This pipe takes compressed air at 1.5 bar, hot from the turbocharger, to the charge cooler of a diesel generator set. Coordinates are in mm from the crank axis at the block's front face: x to the rear, y to the far side, z up.

The compressor's outlet, 76.2 across, faces down at (465, 235, 255). Leave 20 mm below it for a coupler hose. At the other end an elbow hose from the cooler runs across the engine at x -140, z -142, and meets the pipe at y -135. Both hoses have a 76 mm bore and want 40 mm of straight pipe. A hoop of 1.6 mm wire, a separate piece, is welded round each end of the pipe, 6 mm in, to keep the hose from blowing off.

On the way the pipe passes through the engine's foot, where x -95 to 120 is free from y 178 to 289 and above z -215. Ahead of x -45 the foot's inner wall is cut down to z -198, and the pipe may cross it there. A steel stay on that foot carries the pipe from below at x 10 to 110. In front of the engine, stay below z -90, and up to y 132 ahead of x -87. 300 a year.

Three straight runs join the two hoses: across in front of the engine, back through the foot, and up to the compressor. That takes two right-angle bends in planes square to each other, and a mandrel bender makes both in one tube without a joint inside the air path.

The tube is 76.2 mm outside, which the hoses fit directly. The air pushes each hose off with 0.15 x pi x 76.2² / 4 = 680 N, so the pipe must not go into service without its wire hoops. Both bends have a radius of 114.3 mm, one and a half diameters. The end runs keep more than 250 mm straight, far more than the hoses' 40.

I use S235 because the stay is steel and can be welded straight to the pipe; then the hoses carry no weight. The wall is 3 mm. Outside a bend it thins to about 3 x 114.3 / 152.4 = 2.25 mm, and there the pressure gives only 0.15 x 76.2 / (2 x 2.25) = 2.5 MPa. So bending and welding set the wall, not the air.

Along the foot the pipe runs at y 235, with 19 mm free on one side and 16 mm on the other. Ahead of that, the first bend crosses the foot's inner wall where it is cut down, 18 mm above the edge.

The part in FreeCAD (millimetres):

```python
"""Hot pipe. The origin is on the fan's axis, in the cooling pack's front face: 505 ahead of the brief's datum and 310 above it."""

import math
import FreeCAD as App
import Part
from FreeCAD import Vector

ENGINE_X = 590
FAN_Z = 310
COMPRESSOR_X = 465
COMPRESSOR_MOUTH = 255
PACK_X = 85
PIPE_D = 76.2
HOT = (-250, -452)
HOT_CROSS_X = 365
HOT_START_Y = -135
HOT_Y = 235
HOT_BEND = 114.3
HOT_WALL = 3


def track(points, radius):
    """Straight runs through points, joined by arcs."""
    edges = []
    start = points[0]
    for a, b, c in zip(points, points[1:], points[2:]):
        back, ahead = (a - b).normalize(), (c - b).normalize()
        half = back.getAngle(ahead) / 2
        reach, rise = radius / math.tan(half), radius / math.sin(half) - radius
        arc_start, arc_end = b + back * reach, b + ahead * reach
        middle = b + (back + ahead).normalize() * rise
        edges.append(Part.LineSegment(start, arc_start).toShape())
        edges.append(Part.Arc(arc_start, middle, arc_end).toShape())
        start = arc_end
    edges.append(Part.LineSegment(start, points[-1]).toShape())
    return Part.Wire(edges)


def piped(points, diameter, bend, bore):
    """Sweeps a tube through points."""
    path = track(points, bend)
    outer, inner = [
        path.makePipeShell([Part.Wire(Part.makeCircle(d / 2, points[0], points[1] - points[0]))], True, False)
        for d in (diameter, bore)
    ]
    return outer.cut(inner)


def from_engine(x, y, z):
    """A point of the engine, seen from the cooling pack."""
    return Vector(x + ENGINE_X - PACK_X, y, z - FAN_Z)


HOT_END = from_engine(COMPRESSOR_X, HOT_Y, COMPRESSOR_MOUTH - 20)
HOT_RUN = [
    Vector(HOT_CROSS_X, HOT_START_Y, HOT[1]),
    Vector(HOT_CROSS_X, HOT_Y, HOT[1]),
    Vector(HOT_END.x, HOT_Y, HOT[1]),
    HOT_END,
]

result = piped(HOT_RUN, PIPE_D, HOT_BEND, PIPE_D - 2 * HOT_WALL)
Part.show(result)
```
